Please design the output gear that turns a robot vacuum's sweeping brush. Heights run from the motor's face down toward the floor.

An acetal pinion drives it from 21 mm away: 10 teeth, module 0.6, 20°, shift +0.3, ending at 9.8 mm. The ratio of this stage is 6:1. The acetal case offers two plain bores on the axis: 4.7 mm wide from 0 to 5.4 mm, and 7.2 mm wide from 10 to 14.5 mm. Those are the widths next to the teeth; away from them each bore narrows by 0.6° a side. Below 5.4 mm a second gear passes 4.2 mm from the axis.

The brush has a 4.75 mm square socket, rests on the gear's end at 19 mm, and is held by a 2 mm thread-forming screw that enters 4.5 mm. It turns at 150 rpm with 0.03 N m, 0.1 N m when jammed. Hair and water reach the brush end. 400,000 a year, two per robot.

Gear, shaft and brush seat can be one moulding, which saves a pressed joint in the torque path. I use nylon: it is tough at the square, and runs well against the acetal pinion and in the acetal bores.

The ratio asks for 60 teeth with a shift of −0.3. They are 4 mm wide, from 5.6 to 9.6 mm, on a 2 mm web. A 4.5 mm journal runs in the inner bore and a 7 mm one in the outer, each with 0.2 mm of play. The outer one is thicker because the brush pulls sideways there. A 0.2 mm thrust ring keeps the web off the case.

The 4.6 mm square starts at 14.9 mm, just outside the case. In a jam it sees 100 / (0.208 × 4.6³) = 5 MPa, before the screw hole is counted. That hole is 1.6 mm wide and 5.4 mm deep. The shaft is cored from the other end to avoid sink marks.

CAD program (CadQuery, mm):

```python
"""Brush gear."""

import math
import cadquery as cq

WALL = 2
DRAFT = 1
TALL_DRAFT = 0.6
PILOT = {1.7: 1.35, 2: 1.6, 2.6: 2.05, 3: 2.4}  # holes for thread-forming screws
Z_FLOOR = 13
Z_INSIDE = Z_FLOOR + WALL
BRUSH_WHEEL = (0.6, 60, -0.3)
BACKLASH = 0.06
ADDENDUM = 0.9
SIDE_B = (5.6, 9.6)
BRUSH_HUB_Z = (4.8, 8)
BRUSH_SQUARE = 4.6
SIDE_H = 12


def lean(height, angle=TALL_DRAFT):
    return height * math.tan(math.radians(angle))


def polar(r, angle):
    return r * math.cos(math.radians(angle)), r * math.sin(math.radians(angle))


def tip_r(gear):
    m, z, shift = gear
    return m * (z / 2 + ADDENDUM + shift)


def root_r(gear):
    m, z, shift = gear
    return m * (z / 2 - 1.25 + shift)


def teeth(gear, z0, z1):
    """An involute spur gear of 20 degrees with a tooth on +x."""
    m, z, shift = gear
    pressure = math.radians(20)
    base, tip, root = m * z / 2 * math.cos(pressure), tip_r(gear), root_r(gear)
    middle = (root + tip) / 2

    def involute(a):
        return math.tan(a) - a

    def half(r):
        thickness = (math.pi / 2 + 2 * shift * math.tan(pressure) - BACKLASH / m) / z
        return math.degrees(thickness + involute(pressure) - involute(math.acos(base / r)))

    outline = cq.Workplane("XY", origin=(0, 0, z0)).moveTo(*polar(root, -half(root)))
    for k in range(z):
        a = 360 * k / z
        if k:
            outline = outline.lineTo(*polar(root, a - half(root)))
        outline = (
            outline.threePointArc(polar(middle, a - half(middle)), polar(tip, a - half(tip)))
            .lineTo(*polar(tip, a + half(tip)))
            .threePointArc(polar(middle, a + half(middle)), polar(root, a + half(root)))
        )
    return outline.close().extrude(z1 - z0)


Z_BRUSH_SEAT = Z_INSIDE + SIDE_H - BRUSH_HUB_Z[1]
Z_SQUARE = 14.9
Z_END = 0.3
low, high = SIDE_B

# A moulded wheel, cored to a 2 mm web between hub and rim
core = (
    cq.Workplane("XY", origin=(0, 0, low))
    .circle(root_r(BRUSH_WHEEL) - 1.7)
    .extrude(high - WALL - low, taper=DRAFT)
)

hub = (
    cq.Workplane("XZ")
    .polyline(
        [
            (0, Z_END),
            (2.25 - lean(low - Z_END), Z_END),
            (2.25, low),
            (3.5 - lean(high - low, DRAFT), low),
            (3.5, high),
            (4.5, high),
            (4.5, high + 0.2),
            (3.5 - lean(0.2), high + 0.2),
            (3.5 - lean(Z_SQUARE - high), Z_SQUARE),
            (0, Z_SQUARE),
        ]
    )
    .close()
    .revolve(360, (0, 0, 0), (0, 1, 0))
)

square = (
    cq.Workplane("XY", origin=(0, 0, Z_SQUARE))
    .placeSketch(cq.Sketch().rect(BRUSH_SQUARE, BRUSH_SQUARE).vertices().fillet(0.5))
    .extrude(Z_BRUSH_SEAT - Z_SQUARE, taper=TALL_DRAFT)
)

bore = cq.Workplane("XY", origin=(0, 0, Z_END)).circle(1.2).extrude(12 - Z_END, taper=TALL_DRAFT)
pilot = cq.Workplane("XY", origin=(0, 0, 13.6)).circle(PILOT[2] / 2).extrude(Z_BRUSH_SEAT - 13.6)

result = (
    teeth(BRUSH_WHEEL, *SIDE_B)
    .cut(core)
    .union(hub)
    .union(square)
    .cut(bore)
    .cut(pilot)
)
```
